In a CCS2 charging gun the protective earth is made by one socket, which receives the vehicle's 6 mm pin and joins it to a 25 mm² copper core. Measured from the shoulder that stops on the connector head's floor, an insulating tube with a bore of at least 8.8 mm reaches 31 mm forward and must cover the socket's mouth; to the rear there is a seat 11.5 mm in diameter and 10.35 mm deep, closed by a retainer with a 9.6 mm hole through which the core's connection passes. A bought louvred contact band, 7 mm outside and 12 mm long, makes the contact and needs 12 N to slide on the pin, which must touch nothing else; with two such guns on each of 500 chargers, 1000 sockets are needed a year.

Everything about this contact is round and on one axis, so it is turned from 12 mm bar. CuCr1Zr conducts about four fifths as well as pure copper but keeps its strength when warm, which the thin wall round the band needs. Silver plating, 5 µm, keeps the contact faces from oxidising.

The front is 8.6 mm in diameter and 30 mm long, so its mouth stays 1 mm inside the insulating tube. A 7 mm counterbore, 13.5 mm deep, takes the 12 mm band and leaves 1.5 mm of rim to roll in over it. Behind it the bore is 6.2 mm, so only the band touches the 6 mm pin.

An 11.4 mm collar fills the seat's 10.35 mm of depth. It passes the push and pull of plugging to the head and the retainer, not to the crimp.

The crimp barrel is 9.4 mm outside with a 7 mm bore, 15 mm deep. Its ring has 31 mm² of metal, more than the core's 25 mm².

The part in CadQuery (millimetres):

```python
"""Earth socket."""

import cadquery as cq

SHELL_WALL = 3
HEAD_FLANGE = 4
HEAD_FLOOR = -3
FLANGE_PLAY = 0.35
HEAD_BACK = SHELL_WALL + FLANGE_PLAY + HEAD_FLANGE
SEAT_EARTH, SEAT_PLAY = 11.5, 0.1  # the contacts float in their seats, between the head's floor and the retainer
SEAT_L, CRIMP_ROOT = HEAD_BACK - HEAD_FLOOR, 17
EARTH_BARREL = (SEAT_EARTH, 32, 9.4, 7)  # seat, length, outside, bore; for 25 mm2
CONTACTS = {  # diameter, length, the pin that it takes; IEC 62196-3 sockets
    "Earth socket": (8.6, 30, 6, *EARTH_BARREL)}
SOCKET_LEAD = 0.1
SOCKET_FLOOR = 4
SOCKET_PLAY = 0.2
BAND_SUNK = 1.5
BANDS = {6: (7, 12, 0.2)}  # louvred contact bands by their pin: outside, length, strip


def turned(profile):
    """Revolves (radius, height) points about z."""
    return cq.Workplane("XZ").polyline(profile).close().revolve(360, (0, 0, 0), (0, 1, 0))


def drilled(d, depth, top=0):
    """A blind hole down the z axis, with the drill's point."""
    return turned([(0, top), (d / 2, top), (d / 2, top - depth), (0, top - depth - 0.3 * d)])


def contact(d, length, socket, seat, barrel, outside, bore):
    """z = 0 is the shoulder that stops on the head's floor; the crimp barrel points to +z. A socket is counterbored for its contact band."""
    r, collar, tube = d / 2, (seat - SEAT_PLAY) / 2, outside / 2
    body = turned([(0, -length), (r - 0.1, -length), (r, 1 - length), (r, 0), (collar - 0.1, 0), (collar, 0.6),
                   (collar, SEAT_L), (tube, SEAT_L), (tube, barrel), (0, barrel)])
    body = body.cut(drilled(bore, barrel - CRIMP_ROOT, barrel))
    mouth, hole, ledge, floor = BANDS[socket][0] / 2, (socket + SOCKET_PLAY) / 2, BAND_SUNK + BANDS[socket][1] - length, -SOCKET_FLOOR
    return body.cut(turned([(0, -length), (mouth + SOCKET_LEAD, -length), (mouth, SOCKET_LEAD - length), (mouth, ledge),
                            (hole, ledge + 0.6 * (mouth - hole)), (hole, floor), (0, floor + 0.6 * hole)]))


result = contact(*CONTACTS["Earth socket"])
```
